- Carries the maker's data on the front of an industrial robot's base, to be read from standing height.
- It lies on a flat steel cover, 300 × 160 mm. From the cover's centre:
  - screw heads of Ø10 at (±138, ±62), which must stay free for a key
  - the ends of four pressed-in standoffs at (±45, ±25), flush, which should be hidden
- No load. Dust, and wiping with a damp cloth, for the life of the machine.
- It isn't taken off again.
- 300 a year.

The plate should be as large as the cover allows, since it is read from a distance. I make it 226 × 140 mm. Its sides end 20 mm short of the screw heads, and 10 mm of the cover shows above and below. The standoffs lie well inside and disappear under it.

It is 1 mm aluminium 5052, laser-cut and anodised, which withstands wiping. The corners have a 3 mm radius so that they don't catch a cloth. It has no holes: it is glued over its whole back, which suits a plate that stays on and keeps dust from getting behind it.

Cutting and anodising alone would leave the plate blank, and ink on top of a sealed layer would wear off under the cloth. So the maker's data is printed in black into the open anodised layer, which is then sealed over it. The letters are 8 mm high for reading from 1.5 m. There are eight lines: maker, address in two, type, serial number and year, mass and payload, electrical supply, air supply. At a pitch of 15 mm they take 113 of the plate's 140 mm. The print is digital, since each plate has its own serial number. The model shows the plate without its print, so a print drawing with the wording of the eight lines is still needed before the plate is made.

The model, in OpenSCAD:

```openscad
// Rating plate.

$fn = 96;

rating_plate = [226, 140, 1];  // on the battery cover
corner_r = 3;

module rounded(width, height, r) {
    offset(r = r)
        square([width - 2 * r, height - 2 * r], center = true);
}

// the data is printed into the anodised upper face, then sealed
linear_extrude(height = rating_plate[2])
    rounded(rating_plate[0], rating_plate[1], corner_r);
```
